Winding wire must not touch the steel where it turns round the end of a stator tooth, and this piece keeps them apart; with two on each of twelve teeth, 960,000 are needed a year. Taking radii from the motor's axis and heights from the stack's end, the tooth is 6.4 mm wide from 22.8 to 32.5 mm, with a 1.6 mm hole at 33.1 mm and two buttons 2 mm wide and 0.25 high at 25.3 and 29.5 mm; films 0.19 mm thick line its flanks, spread along its 9 mm wide shoe as lips, in to 21.5 mm and 5.5 mm either side of its middle, and stand 0.8 mm past the end. The coil builds 4.8 mm at its outer end and 2.3 mm at its inner end, a flat circuit board must rest clear above it, a key begins at 34.9 mm, nothing may come inside 21.4 mm, and teeth repeat every 30 degrees.

The cap is a saddle between two cheeks. I mould it in flame-retardant PBT-GF30, which stays stiff under wire tension in a warm motor.

The saddle is 1.5 mm high with 1.2 mm edge radii, so the wire isn't bent sharply, and 6.3 mm wide to fit between the films. The outer cheek is 6.4 mm high: saddle and coil come to 6.3, so the board rests on the cheeks and not on the wire. The coil is lower inside, so 4.2 mm does for the inner cheek. They are 16 and 10.8 mm wide, which fits the 30 degree pitch.

A tapered peg, 1.54 mm at its root, locates the cap, and shallow pockets clear the steel's buttons. Rebates 1 mm high under the inner cheek make room for the films' lips. A foot runs outwards to 34.3 mm and carries the gate on its end; up to 0.5 mm of vestige still clears the key.

The model, in CadQuery:

```python
"""End cap. It stands on the end of a tooth, between the ends of the liners: a saddle for the wire between two cheeks."""

import cadquery as cq

MOULD_DRAFT = 0.75
TOOTH_W = 6.4
YOKE_AT = 32.5
SHOE_AT = 22.8
STATOR_KEY_AT = 34.9
PEG_AT, PEG_D, PEG_L = 33.1, 1.6, 2
LOCKS_AT, LOCK_D, LOCK_H = (25.3, 29.5), 2, 0.25
LINER_T = 0.19
LINER_LAP = 0.8
SADDLE_H, SADDLE_R, CAP_WALL, CAP_INNER_H, CAP_OUTER_H = 1.5, 1.2, 1.2, 4.2, 6.4
CAP_FOOT = STATOR_KEY_AT - 0.6  # the gate's vestige on its end, 0.5 at most, clears the key
CAP_INNER_W, CAP_OUTER_W = 10.8, 16
CORE_W = TOOTH_W + 2 * LINER_T


def cap_rebates():
    """Room under the inner cheek for the lips of both liners."""
    return (
        cq.Workplane(origin=(SHOE_AT - CAP_WALL - 0.5, TOOTH_W / 2 - 0.05, 0))
        .box(CAP_WALL + 1, (CAP_INNER_W - TOOTH_W) / 2 + 0.5, LINER_LAP + 0.2, centered=False)
        .mirror("XZ", union=True)
    )


def drafted_block(x, length, width, radius, height):
    """A block with rounded corners that stands on z = 0 and narrows upwards."""
    outline = cq.Sketch().rect(length, width).vertices().fillet(radius)
    return cq.Workplane(origin=(x, 0, 0)).placeSketch(outline).extrude(height, taper=MOULD_DRAFT)


cap = (
    cq.Workplane(origin=((SHOE_AT + YOKE_AT) / 2, 0, 0))
    .box(YOKE_AT - SHOE_AT + 1, TOOTH_W - 0.1, SADDLE_H, centered=(True, True, False))
    .edges("|X and >Z")
    .fillet(SADDLE_R)
)
for x, width, height in ((SHOE_AT - CAP_WALL / 2, CAP_INNER_W, CAP_INNER_H), (YOKE_AT + CAP_WALL / 2, CAP_OUTER_W, CAP_OUTER_H)):
    cap = cap.union(drafted_block(x, CAP_WALL, width, 0.4, height))
cap = cap.cut(cap_rebates())
cap = cap.union(
    drafted_block((YOKE_AT + CAP_WALL / 2 + CAP_FOOT) / 2, CAP_FOOT - YOKE_AT - CAP_WALL / 2, CORE_W, 0.5, SADDLE_H)
)
peg = cq.Solid.makeCone(PEG_D / 2 - 0.1, PEG_D / 2 - 0.03, PEG_L, pnt=cq.Vector(PEG_AT, 0, -PEG_L))
cap = cap.union(cq.Workplane(obj=peg))
locks = cq.Workplane().pushPoints([(x, 0) for x in LOCKS_AT]).circle(LOCK_D / 2 + 0.2).extrude(LOCK_H + 0.1)
cap = cap.cut(locks)

result = cap
```
